In a milling table's power feed, a worm wheel turns this shaft through a slipping clutch, and the shaft drives the next gear. Distances run along it from the first bearing's inner side.
- Bearings 6001, bore 12 mm, 8 mm wide, with inner sides at 0 and 108 mm.
- Worm wheel: bore 15 mm, 16 mm wide, middle at 52 mm. It must slip on the shaft at 8 N m.
- What clamps the wheel, from the side of the first bearing: a washer 32 mm across, sunk flush in the wheel; a disc spring 2 mm high, pressing with 3.35 kN; two slotted nuts M15 x 1, 5 mm thick each.
- The washer must turn with the shaft. Its inner tab is 3.7 mm wide and reaches to 6.2 mm from the axis.
- Driven gear: 37 teeth, module 2, from 76 to 88 mm, its axis 56 mm away.
- 34 rpm, oil splash.
- 300 a year.

Shaft, clutch collar and pinion are one piece of C45, turned and then hobbed, so the torque needs no key. The centre distance gives the pinion 19 teeth. At 8 N m they bear 8 / 0.019 = 421 N, or 421 / (12 x 2 x 0.31) = 57 MPa at the root, which needs no hardening.

The spring presses the wheel against a 32 mm collar. With oiled faces, 3,350 N x 0.1 x 12 mm x 2 faces = 8 N m. The collar stays below the teeth's root diameter of 33 mm, so the hob runs out over it freely.

Everything on the clutch slides on from the first bearing's end. The shaft is therefore 13.5 mm thick up to the M15 x 1 thread, thin enough for the nuts to pass.

A slot 4 mm wide runs through the thread for the washer's tab; without it the slipping wheel would drag the washer round and loosen the nuts. Its floor lies 6.1 mm from the axis, just outside the 12 mm bearing seat, which stays whole.

The part in CadQuery (millimetres):

```python
"""Feed pinion shaft, along z; the first bearing's inner side is at z = 18."""

import math
import cadquery as cq

RUN = 0.04  # comes off a shaft that turns or slides in its bore
SEAT = 0.01
MODULE = 2
PRESSURE_ANGLE = 20
BACKLASH = 0.14  # comes off each tooth
EDGE = 0.4  # broken edges of turned pieces
BRACKET_THICK = 18
FEED_LENGTH = 140
FEED_END_WALL = 14
FEED_MID = 70
WORM_WHEEL_FACE = 16
FEED_PINION = 19
FEED_FACE = 12
FEED_SLOW_Z = 94
SLIP_FACE, SLIP_WASHER, SLIP_SPRING, SLIP_NUT = 32, 2, 2, 5  # overload clutch of the worm wheel, 8 N m
SLIP_SLOT = (4, 6.1)  # width and floor of the shaft's slot for the washer's tab


def polar(radius, angle):
    return radius * math.cos(math.radians(angle)), radius * math.sin(math.radians(angle))


FEED_FLOOR = FEED_LENGTH - FEED_END_WALL
SLIP_Z = FEED_MID - WORM_WHEEL_FACE / 2


def stepped(start, *steps):
    """A shaft with chamfered ends, from (diameter, where it ends) steps."""
    profile, z = [], start
    for diameter, end in steps:
        profile += [(diameter / 2, z), (diameter / 2, end)]
        z = end
    first, last = profile[0][0], profile[-1][0]
    profile = [(first - EDGE, start), (first, start + EDGE), *profile[1:-1], (last, z - EDGE), (last - EDGE, z)]
    return cq.Workplane("XZ").polyline([(0, start), *profile, (0, z)]).close().revolve(360, (0, 0, 0), (0, 1, 0))


def half_tooth(teeth, radius, module=MODULE):
    """Half the angle that an involute tooth takes at this radius."""
    involute = lambda a: math.tan(a) - a
    pitch, pressure = module * teeth / 2, math.radians(PRESSURE_ANGLE)
    return math.degrees((math.pi * module / 2 - BACKLASH) / (2 * pitch) + involute(pressure) - involute(math.acos(min(1, pitch * math.cos(pressure) / radius))))


def gear(teeth, start, face, module=MODULE):
    """Involute teeth, the first one on +x."""
    pitch = module * teeth / 2
    root, tip = pitch - 1.25 * module, pitch + module
    foot = max(root + 0.2 * module, pitch * math.cos(math.radians(PRESSURE_ANGLE)))
    spot = lambda k, side, r: polar(r, 360 * k / teeth + side * half_tooth(teeth, r, module))
    section = cq.Workplane("XY", origin=(0, 0, start)).moveTo(*spot(0, -1, root))
    for k in range(teeth):
        section = (
            section.lineTo(*spot(k, -1, foot))
            .threePointArc(spot(k, -1, pitch), spot(k, -1, tip))
            .threePointArc(spot(k, 0, tip), spot(k, 1, tip))
            .threePointArc(spot(k, 1, pitch), spot(k, 1, foot))
            .lineTo(*spot(k, 1, root))
        )
        if k < teeth - 1:
            section = section.lineTo(*spot(k + 1, -1, root))
    return section.close().extrude(face)


nut = SLIP_Z - SLIP_SPRING
shaft = stepped(
    BRACKET_THICK - 8,
    (12 + SEAT, BRACKET_THICK),
    (13.5, nut - 2 * SLIP_NUT),
    (15 - RUN, SLIP_Z + WORM_WHEEL_FACE),
    (SLIP_FACE, FEED_SLOW_Z + 1),
    (16, FEED_FLOOR),
    (12 + SEAT, FEED_FLOOR + 8),
)
shaft = shaft.union(gear(FEED_PINION, FEED_SLOW_Z, FEED_FACE))

slot = (
    cq.Workplane("YZ", origin=(SLIP_SLOT[1], 0, SLIP_Z / 2))
    .slot2D(SLIP_Z + 2 * (SLIP_WASHER + 0.5) + SLIP_SLOT[0], SLIP_SLOT[0], 90)
    .extrude(2)
)

result = shaft.cut(slot)
```
